In a test terminal, this conductor joins a wire clamp, a test socket and a sliding link. Datum: the socket's axis, x toward the link.
- Current: 41 A, and 720 A for 1 s; at least 6 mm² of copper throughout.
- Socket: M3 × 0.5 stud from above, 0.5 Nm.
- Clamp at x −9.25: its screw stands on the bar, and a steel loop, 4.5 mm wide inside with 1.2 mm floor corners, presses the wire up from below with 2,290 N. The wire enters under the tip.
- Housing: lugs 0.7 wide at x ±2.65 leave 4.4 mm between them; room 7.1 mm across, from x −14.6.
- The next bar starts at x 20.15; gap at least 4 mm.
- Link: plate above, nut below, M3 screw between, at x 17.8 closed and 9.8 open. The closed plate starts at x 12.55; overlap at least 2.5 mm. Its key, 3 wide and 0.5 deep, reaches x 5.5 when open and must stop there.
- 500,000 a year.

Copper ETP keeps the loss low, and half-hard strip can be blanked, coined, tapped and tinned at this rate. The link's screw has to travel along the bar, so the inner end is a fork with a 3.2 mm slot. Its legs need strip 2 mm thick: 3.4 × 2 = 6.8 mm², where 1.5 mm strip would give only 5.1. The slot ends at x 5.5 and so stops the key.

The bar ends at x 15.45, which gives 2.9 mm of overlap and a 4.7 mm gap. It is 6.6 mm wide at the link and round the socket hole, and necks to 4.2 mm for the lugs, which hold it lengthwise.

The 4.2 mm tongue passes through the clamp loop; bevels of 1.1 × 0.7 mm clear the loop's round corners. A 30° nose leads the wire under, and four grooves, 0.25 mm deep, leave teeth that bite it. About 6.8 mm² remains there.

CAD program (build123d, mm):

```python
"""Long bar."""

from math import radians, tan
from build123d import *

MID = -0.25  # middle of the link chamber and of the sockets
CLAMP_X, SOCKET_PITCH = 23.25, 27.5
SOCKET_XS = (MID - SOCKET_PITCH / 2, MID + SOCKET_PITCH / 2)
LUG_W = 0.7
LUG_X = 2.65
BAR_T = 2
BAR_TIP = 28.3
GAP = 4.7
BAR_W, TONGUE_W, FORK_SLOT = 6.6, 4.2, 3.2
NOSE_T, NOSE_ANGLE = 0.5, 30
BEVEL_LOW, BEVEL_TOP, BEVEL_L = (1.1, 0.7), (0.5, 0.4), 9.5  # let the tongue into the yoke's round corners
GROOVES, GROOVE_PITCH, GROOVE_W, GROOVE_DEPTH = 4, 1.2, 0.7, 0.25
NECK_IN = 3.45
M3 = 3
LINK_X = 3.8
STROKE = 8
KEY_X = -3.4
KEY_L = 1.8
KEY_R = 0.3


def mirrored(corners, about=0):
    """The same corners on the other side of x = about, in the reverse order."""
    return [(2 * about - x, *rest) for x, *rest in reversed(corners)]


def across(corners):
    """The same corners on the other side of y = 0, in the reverse order."""
    return [(x, -y, *rest) for x, y, *rest in reversed(corners)]


def profile(corners):
    """A face from its corners: (x, y), or (x, y, radius) where one is round."""
    with BuildSketch() as sketch:
        with BuildLine():
            FilletPolyline([c[:2] for c in corners], radius=[c[2] if len(c) > 2 else 0 for c in corners], close=True)
        make_face()
    return sketch.sketch


def rhombus(wide, high):
    """Set on a corner, it cuts a bevel of these sizes."""
    return profile([(-wide, 0), (0, -high), (wide, 0), (0, high)])


def bar_sizes(long):
    """From a bar's socket hole: x of its tip, of its clamp screw and of its inner end."""
    socket, link = (-SOCKET_XS[0], LINK_X) if long else (SOCKET_XS[1], -LINK_X)
    return socket - BAR_TIP, socket - CLAMP_X, socket + link - GAP / 2


def bar_outline(long):
    """Tongue, boss round the socket, neck for the lugs, and the land for the link, which is forked on the long bar."""
    tip, _, end = bar_sizes(long)
    w, tongue, slot = BAR_W / 2, TONGUE_W / 2, FORK_SLOT / 2
    boss = [(1.8, w, 0.8), (LUG_X - LUG_W / 2 - 0.05, tongue, 0.3)]
    half = [(tip, tongue, 0.5), *mirrored(boss), *boss, (3.2, tongue, 0.3), (3.7, w, 0.5), (end, w, 0.5)]
    if long:
        half += [(end, slot, 0.5), (LINK_X - STROKE + KEY_X - KEY_L / 2 - SOCKET_XS[0], slot, KEY_R)]
    return half + across(half)


def bar_blank(long):
    """A bar as coined, before its socket hole is tapped."""
    tip, screw, _ = bar_sizes(long)
    with BuildPart() as bar:
        with BuildSketch():
            add(profile(bar_outline(long)))
        extrude(amount=BAR_T)

        # The nose leads the wire in, and the teeth between the grooves bite into it
        with BuildSketch(Plane.XZ):
            Polygon((tip, 0), (tip + (BAR_T - NOSE_T) / tan(radians(NOSE_ANGLE)), 0), (tip, BAR_T - NOSE_T), align=None)
            with Locations([(screw + NECK_IN - (i + 0.6) * GROOVE_PITCH, 0) for i in range(GROOVES)]):
                Polygon((-GROOVE_W / 2, 0), (GROOVE_W / 2, 0), (0, GROOVE_DEPTH), align=None)
        extrude(amount=BAR_W, both=True, mode=Mode.SUBTRACT)
        with BuildSketch(Plane.YZ.offset(tip)):
            for z, (wide, high) in ((0, BEVEL_LOW), (BAR_T, BEVEL_TOP)):
                with Locations((TONGUE_W / 2, z), (-TONGUE_W / 2, z)):
                    add(rhombus(wide, high))
        extrude(amount=BEVEL_L, mode=Mode.SUBTRACT)
    return bar.part


long = True

with BuildPart() as bar:
    add(bar_blank(long))
    Hole(M3 / 2)

result = bar.part
```
